Right-hand post of a generator's cooling pack. Heights and side distances count from the fan's axis, depths from the coolers' fan-side face.

- Radiator and charge-air cooler end 406 mm out. They hang in rubber bushes with 4 mm collars and a groove 18 mm across, 3 mm wide: at depth 110, heights ±517; at depth 30, heights ±420.
- Bearer: top at -660; M10 bolts 375 out, depths 60 and 130. A rail stands 450 out. The radiator's underside is at -600.
- Fan shroud: ends at depth -5; M6 bolts 433 out, heights ±155 and ±465. A brace joins there by M8, 432 out, height 0.
- Two ties between the posts: M6, depth 138, heights ±527 and ±555.
- Bulkhead seal: foam 410 to 450 out, free face at depth 158, to be squeezed 3 mm.
- Load: half of 90 kg, coolers and shroud. Warm, damp air.
- 1,000 a year.

Coolers, shroud and seal all meet this post, so I make it a channel from one sheet. Its web stands 410 mm out, one bush collar from the coolers. Its two flanges of 38 mm point outward, clear of the coolers. One takes shroud and brace. The other lies at depth 161 and presses the bulkhead's foam by 3 mm, which keeps hot air from returning.

The weight asks for little: 45 × 9.81 / (122 × 3) = 1.2 MPa above the foot. The bushes' groove sets the sheet at 3 mm.

The foot is 122 mm wide and turns inward under the radiator, where 57 mm of height is free for nuts. Outward, only 37 mm would remain before the rail.

The shroud's four holes are 8.7 mm, for pressed-in M6 nuts, so its bolts need no spanner behind the flange.

S235 is laser cut, bent on the brake with straight folds and powder coated.

The part in CadQuery (millimetres):

```python
"""Cooler post right."""

import cadquery as cq

BEARER_TOP = 170
BRACKET_T = 3
BULKHEAD_Y = 2740
BULKHEAD_FOAM = 12
BULKHEAD_SQUEEZE = 3
COOLER_Y = 2570
FAN_Z = 830
PACK_X, CORE_Z = 410, 500
BUSH_NECK = 18
STAY_X = 432
STAY_Z = 830
CHARGE_DEPTH = 60
RADIATOR = (70, 150)
LUG_H = 34
CHARGE_BOLT_Z = 420
PACK_REAR, PACK_FRONT, PACK_FLANGE, PACK_TOP = -5, BULKHEAD_Y - COOLER_Y - BULKHEAD_FOAM + BULKHEAD_SQUEEZE, 38, 610
TIE_Z = 541
TIE_BOLT_PITCH = 28


def row_of(count, pitch, middle=0):
    return [middle + pitch * (k - (count - 1) / 2) for k in range(count)]


def block(x, y, z):
    """A box between the given limits."""
    return cq.Workplane("XY", origin=(x[0], y[0], z[0])).box(x[1] - x[0], y[1] - y[0], z[1] - z[0], centered=False)


CLEARANCE = {3: 3.4, 4: 4.5, 5: 5.5, 6: 6.6, 8: 9, 10: 11, 12: 13.5}
CLINCH = {4: (5.4, 7.9, 2), 5: (6.4, 8.7, 2), 6: (8.7, 11, 4)}  # shank, body, height

foot, edge = BEARER_TOP - FAN_Z, PACK_X + PACK_FLANGE

# Channel, open to the right
post = (
    block((PACK_X, edge), (PACK_REAR, PACK_FRONT), (foot + 14, PACK_TOP))
    .edges("|Z and <X")
    .fillet(2 * BRACKET_T)
    .cut(
        block((PACK_X + BRACKET_T, edge), (PACK_REAR + BRACKET_T, PACK_FRONT - BRACKET_T), (foot + 14, PACK_TOP))
        .edges("|Z and <X")
        .fillet(BRACKET_T)
    )
)

# Angle under the channel's web
angle = (
    block((345, PACK_X + BRACKET_T), (30, PACK_FRONT - 9), (foot, foot + 20))
    .edges("|Y and >X and <Z")
    .fillet(2 * BRACKET_T)
    .cut(
        block((345, PACK_X), (30, PACK_FRONT - 9), (foot + BRACKET_T, foot + 20))
        .edges("|Y and >X and <Z")
        .fillet(BRACKET_T)
    )
)

# Holes in the web: bushes of the radiator and the charge cooler, then the tie bolts
web = cq.Workplane("YZ", origin=(PACK_X, 0, 0))
bush_holes = (
    web.pushPoints(
        [(sum(RADIATOR) / 2, z) for z in row_of(2, 2 * CORE_Z + LUG_H)]
        + [(CHARGE_DEPTH / 2, z) for z in (-CHARGE_BOLT_Z, CHARGE_BOLT_Z)]
    )
    .circle(BUSH_NECK / 2)
    .extrude(BRACKET_T)
)
tie_holes = (
    web.pushPoints([(PACK_FRONT - 23, z) for tie in (-TIE_Z, TIE_Z) for z in row_of(2, TIE_BOLT_PITCH, tie)])
    .circle(CLEARANCE[6] / 2)
    .extrude(BRACKET_T)
)

# Holes in the rear flange: the stay, and the clinch nuts of the shroud
flange = cq.Workplane("XZ", origin=(0, PACK_REAR, 0))
stay_hole = flange.center(STAY_X, STAY_Z - FAN_Z).circle(CLEARANCE[8] / 2).extrude(-BRACKET_T)
shroud_holes = (
    flange.pushPoints([(PACK_X + 23, z) for z in row_of(4, 310)])
    .circle(CLINCH[6][0] / 2)
    .extrude(-BRACKET_T)
)

# Holes in the foot
foot_holes = (
    cq.Workplane("XY", origin=(0, 0, foot))
    .pushPoints([(375, y - COOLER_Y) for y in (2630, 2700)])
    .circle(CLEARANCE[10] / 2)
    .extrude(BRACKET_T)
)

result = (
    post.union(angle)
    .cut(bush_holes)
    .cut(tie_holes)
    .cut(stay_hole)
    .cut(shroud_holes)
    .cut(foot_holes)
)
```
